Design the end piece of a robot arm, to which tools are bolted. Its outer face follows ISO 9409-1-50-4-M6.

Datum is the mouth of the last joint; the tool lies below. The joint's output spigot, 58.98 mm across, reaches 8 mm below the mouth. 3.25 mm below, it has ten M3 radial threads at 18° and every 36°, and four 4 mm pin holes at 0, 72, 180 and 288°. The housing above is 78 mm across with a 71 mm mouth. A rubber band on a 70 mm seat and a 0.5 mm glide ring against the housing close the 6.5 mm gap.

Inside goes a 49 mm round circuit board, on three M2.5 screws and 5 mm spacers on a 39 mm circle, with 10 mm for leads above its 1.6 mm thickness. An M8 x 1 socket with a flat 12 mm collar faces sideways at 70°, with the ISO pin hole at 0°. A push-in rubber plug closes a 22 mm bore in the middle.

Loads: 7 kg with its centre 150 mm out, and 54 N m about the axis. Dust and splashes. 500 a year.

Short threads carry the tool, so I choose 7075-T6, turned from bar, milled, drilled, tapped and reamed.

The depth adds up from the mouth: 8 mm of socket, 19 mm of room for the board and its leads, and a 15 mm end wall, 42 mm in all. The wall takes M6 threads 11 mm deep without breaking into the room. The face is 63 mm across with a 31.5 mm recess and a 6 mm pin hole. A 22 mm bore opens the middle.

The body behind it is 78 mm, flush with the housing. Its 70 mm lip enters the mouth by 2 mm as a labyrinth. Notches in the lip sink the M3 heads under the band.

The four pins carry the torque: 54 / (4 x 0.0295) = 458 N each, or 22 MPa over the 5.2 mm of pin in the lip wall.

The M8 x 1 hole goes through the 13 mm side wall, 18 mm below the mouth. On the bare skin the socket would not keep splashes out: the round skin falls away 0.46 mm under the edge of its flat collar. So the hole has a spot face 13 mm across and 0.6 mm deep, on which the whole collar bears. Water can still creep between bare metal faces, so the socket goes in with sealant on its thread.

CAD program (CadQuery, mm):

```python
"""Tool flange."""

import math
import cadquery as cq

LEAD_IN = 0.5
PITCH = {2.5: 0.45, 6: 1}
CLEARANCE = {3: 3.4}

# A spigot in a socket, held by radial screws and pins under a rubber band. z = 0 is the mouth of the joint that meets it.
SKIN = 39  # radius outside
LIP = 35  # radius under the band
SOCKET = 29.5
GAP = 6.5  # from the shoulder to the mouth
ENTER = 2  # the lip reaches so far into the mouth, as a labyrinth
FLOOR = 8
SCREW = 3
PIN = 4
SEAT = LIP - SCREW - 0.2
SEAM_SCREWS = 10
SEAM_PINS = (0, 72, 180, 288)

RING_Z, FLANGE_Z, FLANGE_R, FLANGE_CIRCLE, FLANGE_PILOT = -33.5, -42, 31.5, 25, 15.75
FLANGE_ROOM, FLANGE_ROOM_Z, FLANGE_BORE = 26, -27, 11
TOOL_SOCKET_TURN, TOOL_SOCKET_Z, TOOL_SOCKET_FACE = 70, -18, (13, 0.6)  # spot face for the socket's flat collar: diameter, depth
TOOL_SOCKET_D = 8
TOOL_BOARD_CIRCLE = 19.5


def broken(corners):
    """An outline in which each corner (x, y, c) has a chamfer of c."""
    points = []
    for k, corner in enumerate(corners):
        if len(corner) == 2:
            points.append(corner)
            continue
        here = cq.Vector(*corner[:2])
        for other in (corners[k - 1], corners[(k + 1) % len(corners)]):
            cut = here + (cq.Vector(*other[:2]) - here).normalized() * corner[2]
            points.append((cut.x, cut.y))
    return points


def turned(points):
    """A round piece from its half section (radius, z)."""
    return cq.Workplane("XZ").polyline(points).close().revolve(360, (0, 0, 0), (0, 1, 0))


def radial(angle, radius, z):
    """A workplane on a round skin, with its z pointing outward."""
    x, y = math.cos(math.radians(angle)), math.sin(math.radians(angle))
    return cq.Workplane(cq.Plane(origin=(radius * x, radius * y, z), xDir=(0, 0, -1), normal=(x, y, 0)))


def blind_hole(d, depth, pilot, pilot_depth):
    """A cutter along -z: the finished hole, and the drill's hole with its point."""
    tip = pilot_depth + pilot / 2 * math.tan(math.radians(20))
    return turned([(0, 0), (d / 2, 0), (d / 2, -depth), (pilot / 2, -depth), (pilot / 2, -pilot_depth), (0, -tip)]).val()


def tapped_hole(d, depth):
    lead = PITCH[d]
    return blind_hole(d, depth, round((d - lead) * 20) / 20, depth + 2 * lead)


def at_each(places, cutter):
    """The cutter at each place on a workplane."""
    return places.eachpoint(lambda place: cutter.moved(place), True)


flange = turned(broken([
    (FLANGE_PILOT, FLANGE_Z, LEAD_IN),
    (FLANGE_R, FLANGE_Z, LEAD_IN),
    (FLANGE_R, RING_Z),
    (SKIN, RING_Z, 1.5),
    (SKIN, -GAP),
    # From the shoulder over the lip to the socket's floor.
    (LIP, -GAP),
    (LIP, ENTER, LEAD_IN),
    (SOCKET, ENTER, LEAD_IN),
    (SOCKET, -FLOOR),
    (FLANGE_ROOM, -FLOOR),
    (FLANGE_ROOM, FLANGE_ROOM_Z),
    (FLANGE_BORE, FLANGE_ROOM_Z),
    (FLANGE_BORE, FLANGE_Z + 6),
    (FLANGE_PILOT, FLANGE_Z + 6),
]))

# In the lip: a notch for the head of each screw, and the holes.
cutter = 2 * SCREW
notch = (
    cq.Workplane("XY")
    .box(2 * cutter, 2 * cutter, GAP + ENTER, centered=(True, True, False))
    .edges("|Z")
    .fillet(cutter / 2)
    .val()
)
notches = cq.Workplane("XY", origin=(0, 0, -GAP)).polarArray(SEAT + cutter, 180 / SEAM_SCREWS, 360, SEAM_SCREWS)
flange = flange.cut(at_each(notches, notch))

for k in range(SEAM_SCREWS):
    angle = 360 * (k + 0.5) / SEAM_SCREWS
    flange = flange.cut(radial(angle, SOCKET - 1, -GAP / 2).circle(CLEARANCE[SCREW] / 2).extrude(SEAT - SOCKET + 2))
for angle in SEAM_PINS:
    flange = flange.cut(radial(angle, SOCKET - 1, -GAP / 2).circle(PIN / 2).extrude(LIP - SOCKET + 2))

# Flange face: four screws and a dowel pin, drilled from below.
face = cq.Workplane(cq.Plane(origin=(0, 0, FLANGE_Z), xDir=(1, 0, 0), normal=(0, 0, -1)))
flange = flange.cut(at_each(face.polarArray(FLANGE_CIRCLE, 45, 360, 4), tapped_hole(6, 11)))
flange = flange.cut(at_each(face.pushPoints([(FLANGE_CIRCLE, 0)]), blind_hole(6, 7, 6 - 0.2, 7 + 1)))

# Tool socket, with its spot face.
flange = flange.cut(
    radial(TOOL_SOCKET_TURN, FLANGE_ROOM - 1, TOOL_SOCKET_Z).circle(TOOL_SOCKET_D / 2).extrude(SKIN - FLANGE_ROOM + 2)
)
flange = flange.cut(
    radial(TOOL_SOCKET_TURN, SKIN - TOOL_SOCKET_FACE[1], TOOL_SOCKET_Z).circle(TOOL_SOCKET_FACE[0] / 2).extrude(2)
)

# Taps for the tool board's spacers.
board = cq.Workplane("XY", origin=(0, 0, FLANGE_ROOM_Z)).polarArray(TOOL_BOARD_CIRCLE, TOOL_SOCKET_TURN + 60, 360, 3)
flange = flange.cut(at_each(board, tapped_hole(2.5, 6.5)))

result = flange
```
